Background: each driven wheel of a robotic mower turns on a spindle outside a sealed tub. This part holds the spindle's bearings and keeps water out. 60,000 are needed yearly, two per mower.

Datum: the tub's flat seat, distances outward along the axle.
- A spigot on the seat, 39 mm across and 3.6 long, takes a 39 x 2 O-ring.
- Four bosses for 3.9 mm screws end at 9.4, on a 58 mm circle at 45° to the vertical.
- Inside the spigot, screw heads on a 28 mm circle stand 2.4 proud.
- Spindle 8 mm, with an 11 mm collar ending at 18.4 and a circlip groove starting at 34.9. Between them sit two 608 bearings (22 x 7), 2.5 apart.
- Outside them goes an 8 x 24 x 7 lip seal.
- The turning hub begins at 44.4; the wheel's middle is at 46.4.
- Worst load: 160 N up at the wheel's middle.
- Mud, hose jets.

With the wheel outboard of both bearings, 160 N becomes 160 × 24.5 / 9.5 = 410 N at the outer one. On its 22 x 7 mm seat that is under 3 MPa, so a plastic housing will do. I mould it in PA6-GF30.

Moulded bores would be neither round nor in line enough for bearings, so both seats are moulded with stock and bored in one chucking, to 21.92 mm for a press fit. A 2.5 mm ledge between them backs both outer rings, which holds the spindle in either direction. The lip seal sits in the mouth, which ends 0.5 mm short of the hub.

The inner end widens into a bell over the spigot and the screw heads. It squeezes the O-ring from 2 to 1.55 mm against the tub. A 51 mm square flange, 3 mm thick, lands on the four bosses. The load tilts it with 160 × 37 = 5,900 N·mm, about 72 N on each of two screws, and four ribs stiffen the neck.

CAD program (FreeCAD, mm):

```python
"""Axle housing. z runs outward along the axle from the mower's middle; the tub's seat lies at z = 93.6."""

import math
import FreeCAD as App
import Part
from FreeCAD import Vector

WALL = 3  # thickness of the flange
LEAST_DRAFT = math.tan(math.radians(0.6))
BIG_CLEAR = 4.5
SEAT_X, SEAT_HALF, SPIGOT_D, HOUSING_X, HOUSING_PCD, HOUSING_END = 93.6, 26, 39, 103, 58, 137.5
BEARING, SEAL = (8, 22, 7), (8, 24, 7)  # 608, and a shaft seal to DIN 3760
SEAL_X, BEARING_SEAT = HOUSING_END - SEAL[2], BEARING[1] - 0.08
BEARINGS_X = (112, 121.5)
CIRCLIP_X = BEARINGS_X[1] + BEARING[2]


def polar(r, angle):
    return r * math.cos(math.radians(angle)), r * math.sin(math.radians(angle))


def polygon(points):
    """A closed wire through the points."""
    return Part.makePolygon(points + points[:1])


def oblong(x0, x1, y0, y1, z):
    return polygon([Vector(x0, y0, z), Vector(x1, y0, z), Vector(x1, y1, z), Vector(x0, y1, z)])


def turned(*profile):
    """A solid of revolution about z through the points (r, z)."""
    face = Part.Face(polygon([Vector(r, 0, z) for r, z in profile]))
    return face.revolve(Vector(0, 0, 0), Vector(0, 0, 1), 360)


def ring_of(solid, count):
    return [solid.rotated(Vector(0, 0, 0), Vector(0, 0, 1), i * 360 / count) for i in range(count)]


HOUSING_SCREWS = [polar(HOUSING_PCD / 2, a) for a in (45, 135, 225, 315)]


def make_axle_housing():
    """Carries two 608 bearings in bored seats, and the lip seal; its bell seals on the tub with an O-ring."""
    seat, tight, plate, bell = BEARING[1] / 2, BEARING_SEAT / 2, HOUSING_X + WALL, SPIGOT_D / 2 + 0.07

    side = 2 * SEAT_HALF - 1
    flange = Part.makeBox(side, side, WALL, Vector(-side / 2, -side / 2, HOUSING_X))
    flange = flange.makeFillet(5, [e for e in flange.Edges if abs(e.Length - WALL) < 1e-6])

    body = turned((0, SEAT_X), (bell + 3.9, SEAT_X), (bell + 4.05, HOUSING_X), (seat + 3.7, HOUSING_X),
                  (seat + 3.3, HOUSING_END), (0, HOUSING_END))

    # Ribs, thinning upward
    web = Part.Face(polygon([Vector(x, -1, z) for x, z in (
        (seat, plate), (SEAT_HALF - 3, plate), (seat + 2, plate + 22), (seat, plate + 22))]))
    inset = 23 * LEAST_DRAFT
    wedge = Part.makeLoft([oblong(0, 30, -1, 1, plate),
                           oblong(inset, 30 - inset, -1 + inset, 1 - inset, plate + 23)], True, True)
    rib = web.extrude(Vector(0, 2, 0)).common(wedge)

    housing = flange.multiFuse([body] + ring_of(rib, 4)).removeSplitter()

    bore = turned((0, SEAT_X), (bell + 2.5, SEAT_X), (bell + 2.5, SEAT_X + 1.55), (bell, SEAT_X + 1.55),
                  (bell - 0.1, HOUSING_X), (seat + 0.6, HOUSING_X), (seat + 0.4, BEARINGS_X[0] - 0.6),
                  (tight, BEARINGS_X[0]), (tight, BEARINGS_X[0] + BEARING[2]),
                  (seat - 1.2, BEARINGS_X[0] + BEARING[2]), (seat - 1.3, BEARINGS_X[1]), (tight, BEARINGS_X[1]),
                  (tight, CIRCLIP_X), (seat + 0.4, CIRCLIP_X + 1), (seat + 0.45, SEAL_X),
                  (SEAL[1] / 2 - 0.07, SEAL_X), (SEAL[1] / 2, HOUSING_END - 0.5),
                  (SEAL[1] / 2 + 0.5, HOUSING_END), (0, HOUSING_END))
    housing = housing.cut(bore)
    for x, y in HOUSING_SCREWS:
        housing = housing.cut(Part.makeCylinder(BIG_CLEAR / 2, WALL + 2, Vector(x, y, HOUSING_X - 1)))
    return housing.removeSplitter()


result = make_axle_housing()
Part.show(result)
```
